Design the guard round a 15 kg welding wire spool on a robot's turret. It keeps hands and sleeves off the turning rim and holds in loose turns, while the operator can still see how much wire is left.

- The spool is 270 mm in diameter. From the guard's mounting face it spans 34 to 134 mm, and the windings span 38 to 129 mm. The outer flange must stay easy to grip.
- A fixed axle with a 44 mm shoulder passes through the guard. A 56 mm flange above it retains the guard, and the shoulder's height will be made to suit.
- Bearings run anticlockwise from horizontal, seen from outside. The wire leaves across the rim between −4° and 7°, and is threaded by hand.
- Along bearing 232°, two M6 screw heads (10 mm) stand proud of the mounting face at 42 and 66 mm from the axle. An M10 screw (16 mm head) at 149 mm must be reachable with the guard on.
- Loads are knocks and springing wire only.
- Make 800 a year.

Seeing the wire asks for a clear material, and knocks ask for a tough one, so I choose PETG. An injection mould for a pan this wide is hard to justify at 800 a year. Vacuum forming over a simple drum needs one cheap tool, and the openings are milled afterwards.

The drum sets the shape: walls with 3° of draft so the part releases, and a 10 mm inside corner so the sheet does not thin sharply. The floor is 2.3 mm thick. The pan is 344 mm across its open edge and leaves at least 30 mm round the spool for loose turns. At 108 mm deep, it lets the spool stand 26 mm proud for gripping.

The mouth runs from −62° to 38°, which gives fingers room on both sides of the wire. It stops 16 mm above the mounting face, leaving a lip that ties the rim together, 22 mm below the lowest winding.

The floor has a 44.5 mm hole for the shoulder, two of 12 mm for the screw heads and one of 18 mm for reaching the M10 screw.

The model, in build123d:

```python
"""Spool guard."""

import math
from build123d import *

def polar(radius, angle, centre=(0, 0)):
    return (centre[0] + radius * math.cos(math.radians(angle)), centre[1] + radius * math.sin(math.radians(angle)))


POST_ANGLE = 52
POST_FOOT = (33, 262)
POST_SCREWS = [POST_FOOT, polar(46, POST_ANGLE, POST_FOOT)]
SPOOL_AT = polar(195, POST_ANGLE, POST_FOOT)
GUARD, GUARD_DEPTH, GUARD_WALL, GUARD_MOUTH, GUARD_LIP = 344, 108, 2.3, (-62, 38), 16
GUIDE_ANGLE = 48
GUIDE_SCREWS = [polar(r, POST_ANGLE - GUIDE_ANGLE + 180) for r in (42, 66)]
GUARD_HOLES = [(polar(math.hypot(*at), POST_ANGLE + 180), 12) for at in GUIDE_SCREWS] + [(polar(math.dist(POST_SCREWS[1], SPOOL_AT), POST_ANGLE + 180), 18)]
AXLE_SHOULDER = 44
AXES = {"X": Vector(1, 0, 0), "Y": Vector(0, 1, 0), "Z": Vector(0, 0, 1)}
SKETCH_PLANES = {"X": Plane.YZ, "Y": Plane.XZ, "Z": Plane.XY}


def point(axis, at, level):
    return Vector({"X": (level, *at), "Y": (at[0], level, at[1]), "Z": (*at, level)}[axis[-1]])


def tangents(chain):
    """For each arc of a counter-clockwise chain, the bearings at which the outline meets it and leaves it."""
    leave = [math.degrees(math.atan2(b[1] - a[1], b[0] - a[0]) - math.acos((a[2] - b[2]) / math.dist(a[:2], b[:2]))) for a, b in zip(chain, chain[1:] + chain[:1])]
    return [(leave[k - 1], leave[k - 1] + ((leave[k] - leave[k - 1]) % 360 if arc[2] > 0 else -((leave[k - 1] - leave[k]) % 360))) for k, arc in enumerate(chain)]


def outline(chain):
    """The face inside a chain of arcs (u, v, radius) that are joined by tangents."""
    if len(chain) == 1:
        return Face(Wire.make_circle(chain[0][2], Plane(origin=chain[0][:2])))
    arcs = [[polar(r, a, (u, v)) for a in (start, (start + end) / 2, end)] for (u, v, r), (start, end) in zip(chain, tangents(chain))]
    return Face(Wire([edge for a, b in zip(arcs, arcs[1:] + arcs[:1]) for edge in (Edge.make_three_point_arc(*a), Edge.make_line(a[2], b[0]))]))


def polygon(corners):
    return Face(Wire.make_polygon(corners))


def prism(shape, axis, start, end, draft=0, edge=0):
    """A chain or face extruded along an axis; it narrows toward its end by the draft, and its end is rounded by edge."""
    face, plane, length = shape if isinstance(shape, Face) else outline(shape), SKETCH_PLANES[axis[-1]], abs(end - start)
    face = face if face.normal_at().Z > 0 else -face
    solid = Solid.extrude_taper(face, (0, 0, length), draft) if draft else Solid.extrude(face, (0, 0, length))
    solid = solid.fillet(edge, solid.faces().sort_by(Axis.Z)[-1].edges()) if edge else solid
    solid = solid if plane.z_dir.dot(AXES[axis[-1]]) * (end - start) > 0 else solid.mirror(Plane.XY)
    return solid.moved(Location(point(axis, (0, 0), start)) * plane.location)


def rod(axis, at, diameter, start, end):
    return Solid.make_cylinder(diameter / 2, abs(end - start), Plane(point(axis, at, min(start, end)), z_dir=AXES[axis[-1]]))


def take(*solids):
    add(list(solids), mode=Mode.SUBTRACT)


def guard_form(by=0, depth=GUARD_DEPTH):
    """The guard's inside, grown by a wall; it opens toward +z."""
    radius = GUARD / 2 - GUARD_WALL - GUARD_DEPTH * math.tan(math.radians(3)) + by + (depth - GUARD_WALL) * math.tan(math.radians(3))
    return prism([(0, 0, radius)], "Z", depth, GUARD_WALL - by, 3, 10 + by)


with BuildPart() as guard:
    add(guard_form(GUARD_WALL))
    take(guard_form())
    take(prism(polygon([(0, 0), polar(300, GUARD_MOUTH[0]), polar(300, sum(GUARD_MOUTH) / 2), polar(300, GUARD_MOUTH[1])]), "Z", GUARD_LIP, GUARD_DEPTH + 1))
    take(rod("Z", (0, 0), AXLE_SHOULDER + 0.5, -1, 5), *[rod("Z", at, d, -1, 5) for at, d in GUARD_HOLES])

result = guard.part
```
